Inside a robot's wrist fork, a bevel gear's hub runs in a 65 × 85 × 10 mm ball bearing. Design the housing that holds this bearing in the fork's nose and lets fitters adjust the gear's mesh along its axis. From the fork's machined nose face, a 118 mm bore goes 27 mm deep, with four M6 threads on a 132 mm circle. The bearing lies 13 to 23 mm behind that face, and the mesh pushes it forward with up to 0.5 kN. In front sits a cable guide: a 78.96 mm spigot, 12 mm long, and a 104 mm flange that rests level with the nose face, held by four M5 screws on 92 mm. A 112 mm retaining plate with four M3 screws on 102 mm closes the rear. The wrist runs warm and greased. One per robot, 1,500 a year.

The mesh is set by a shim, nominally 0.5 mm, between the fork's face and this housing's 144 mm flange. A 117.96 mm spigot slides in the fork's bore and keeps the gear centred whatever shim is chosen.

The bearing enters from the rear and rests forward on a shoulder with a 79 mm bore, which takes the thrust directly. Its seat is 9.8 mm deep, with a tolerance of +0/−0.05 mm, so a full 10 mm ring stands at least 0.2 mm proud for the plate to clamp. A standard ring may be up to 0.15 mm narrower, and in a 9.9 mm seat it could lie 0.05 mm below the rim, unclamped. This seat leaves any such ring 0.05 to 0.25 mm proud. The same 79 mm bore centres the cable guide, whose flange lies in a 105 mm recess.

The part is turned from C45 and drilled. Steel grows with the bearing: over 40 K an aluminium seat would open by about 0.04 mm more than the ring. The M5 and M3 holes are set 45° apart, as they enter the same wall from opposite ends.

The model, in CadQuery:

```python
"""Nose cartridge."""

import math
import cadquery as cq

PITCH = {3: 0.5, 5: 0.8}
SLIP = 0.04  # comes off a spigot or shaft that slides in
SHIM = 0.5
BEARINGS = {"6813": (65, 85, 10)}
T_APEX = -320
ROOT_FRONT = -225
ROOT_CIRCLE = 132
ROOT_SPIGOT, ROOT_FLANGE = 118, 144  # the fork's bore, and this housing's flange
T_RING_HUB = (72, 82)  # T_RING_HUB: the bearing's rear and front faces, ahead of the bevel gear's apex
NOSE_BEARING = [T_APEX + x - ROOT_FRONT for x in T_RING_HUB]
NOSE_PROUD = 0.2  # a full 10 mm ring stands so far out of its seat, toward the retaining plate; a standard one may be 0.15 narrower. Seat depth +0/-0.05
NOSE_SHOULDER, MOUTH_FLANGE = 79, 104
EDGE = 0.5

low, high = NOSE_BEARING[0] + NOSE_PROUD, 7 + SHIM
spigot, flange = (ROOT_SPIGOT - SLIP) / 2, ROOT_FLANGE / 2
bearing, shoulder, mouth = BEARINGS["6813"][1] / 2, NOSE_SHOULDER / 2, (MOUTH_FLANGE + 1) / 2


def tapped(plane, circle, first, size, depth):
    """Four tapped holes on a bolt circle, from their mouths down, with their pilot drill's point."""
    pitch = PITCH[size]
    drill = round(size - pitch + 0.01, 1) / 2
    bottom = depth + 2 * pitch
    tool = (
        cq.Workplane("XZ")
        .polyline([
            (0, 0),
            (size / 2, 0),
            (size / 2, -depth),
            (drill, -depth),
            (drill, -bottom),
            (0, -bottom - drill * math.tan(math.radians(20))),
        ])
        .close()
        .revolve(360, (0, 0, 0), (0, 1, 0))
        .val()
    )
    return (
        cq.Workplane(plane)
        .polarArray(circle / 2, first, 360, 4)
        .eachpoint(lambda loc: tool.moved(loc), True)
    )


# The half section, outside and inside, with its edges broken
body = (
    cq.Workplane("XZ")
    .polyline([
        (spigot - EDGE, low),
        (spigot, low + EDGE),
        (spigot, SHIM),
        (flange - EDGE, SHIM),
        (flange, SHIM + EDGE),
        (flange, high - EDGE),
        (flange - EDGE, high),
        (mouth + EDGE, high),
        (mouth, high - EDGE),
        (mouth, 0),
        (shoulder + EDGE, 0),
        (shoulder, -EDGE),
        (shoulder, NOSE_BEARING[1] + EDGE),
        (shoulder + EDGE, NOSE_BEARING[1]),
        (bearing, NOSE_BEARING[1]),
        (bearing, low + EDGE),
        (bearing + EDGE, low),
    ])
    .close()
    .revolve(360, (0, 0, 0), (0, 1, 0))
)

# screws
body = (
    body.faces(">Z")
    .workplane(origin=(0, 0, high))
    .polarArray(ROOT_CIRCLE / 2, 45, 360, 4)
    .hole(6.6, high + 1)
)

# mouth screws
mouth_screws = tapped(cq.Plane.XY(), 92, 45, 5, 10)

# keeper screws
keeper_screws = tapped(cq.Plane((0, 0, low), (1, 0, 0), (0, 0, -1)), 102, 0, 3, 7.3)

result = body.cut(mouth_screws).cut(keeper_screws)
```
